Background: a racing quadcopter's clockwise propellers, seen from above, are each clamped on the motor by one nut. A nut that works loose in flight loses the aircraft. Two such rotors an aircraft make 4,000 nuts a year.

Requirements:
- Stem: 5 mm, M5 × 0.8 left-hand, standing 6.0 mm above the propeller's hub.
- Hub: flat top, 13 mm across.
- Clamps against 0.07 N m of motor torque and 4.5 N of lift.
- Sits in the air stream above the hub and covers the stem's end.
- Fitted and removed with an ordinary spanner, from above.
- The same aircraft uses right-hand nuts on its other two rotors. Nobody should confuse them.

Air drag turns the propeller back against a clockwise motor, and on a left-hand thread that turns the nut tighter. To drive the hub by friction at a radius of about 4 mm, with a coefficient of 0.2, takes 70 / (0.2 × 4) = 88 N of clamping. That is little for an M5 thread in aluminium.

The nut is turned from 6061 hexagon bar, 9 mm across flats. The hexagon is kept only at the foot, 2.3 mm high. Above it a dome 8.8 mm across, just under the flats, lets a spanner drop over from above.

The thread is blind, so the stem's end is covered. It is 6.7 mm deep for a stem of 6.0 mm, and the nut clamps the hub before it can bottom. The drill's point ends about 1.8 mm below the tip, with the nut 11 mm high.

Black anodising marks the left hand.

CAD program (build123d, mm):

```python
"""Left-hand nut. Bullet nut; the two hands differ only in the thread."""

import math
from build123d import *

M2 = 2
M25 = 2.5
M5 = 5
NUT_AF, NUT_HEX, NUT_D, NUT_H, NUT_TIP_R, NUT_TAP = 9, 2.3, 8.8, 11, 2.3, 6.7
NUT_FLANK = 60  # the flank's arc meets the tip's at this angle from the axis


def polar(r, angle, about=(0, 0)):
    return about[0] + r * math.cos(math.radians(angle)), about[1] + r * math.sin(math.radians(angle))


def outline(corners, plane=Plane.XY):
    """A sketch through corners (x, y, radius)."""
    with BuildSketch(plane) as sketch:
        Polygon(*[c[:2] for c in corners], align=None)
        for x, y, r in corners:
            if r:
                fillet(sketch.vertices().sort_by_distance((x, y, 0))[0], r)
    return sketch.sketch


def turned(profile):
    """The half section through points (r, z), to be revolved about z."""
    return outline([(r, z, 0) for r, z in profile], Plane.XZ)


def tap_hole(thread, depth):
    """Half section of a blind tapped hole that runs up from z = 0, with its tap drill's run-on and point."""
    core, pitch = {M2: (1.6, 0.4), M25: (2.05, 0.45), M5: (4.2, 0.8)}[thread]
    floor = depth + 1.6 * pitch
    return [(0, floor + 0.3 * core), (core / 2, floor), (core / 2, depth), (thread / 2, depth), (thread / 2, 0)]


def tapped(thread, depth):
    with BuildPart() as hole:
        revolve(turned([*tap_hole(thread, depth), (0, 0)]), Axis.Z)
    return hole.part


def nut_dome():
    """The two arcs of the bullet, from its tip."""
    blend = polar(NUT_TIP_R, 90 - NUT_FLANK, (0, NUT_H - NUT_TIP_R))
    with BuildLine():
        tip = RadiusArc((0, NUT_H), blend, NUT_TIP_R)
        flank = TangentArc(blend, (NUT_D / 2, NUT_HEX + 0.5), tangent=tip % 1)
    return tip.edge(), flank.edge()


hole, dome = tapped(M5, NUT_TAP), nut_dome()
with BuildPart() as part:
    with BuildSketch():
        RegularPolygon(NUT_AF / 2, 6, major_radius=False)
    extrude(amount=NUT_HEX)
    with BuildSketch(Plane.XZ):
        with BuildLine():
            add(dome)
            Polyline(dome[1] @ 1, (NUT_D / 2, NUT_HEX), (0, NUT_HEX), (0, NUT_H))
        make_face()
    revolve(axis=Axis.Z)
    add(hole, mode=Mode.SUBTRACT)

result = part.part
```
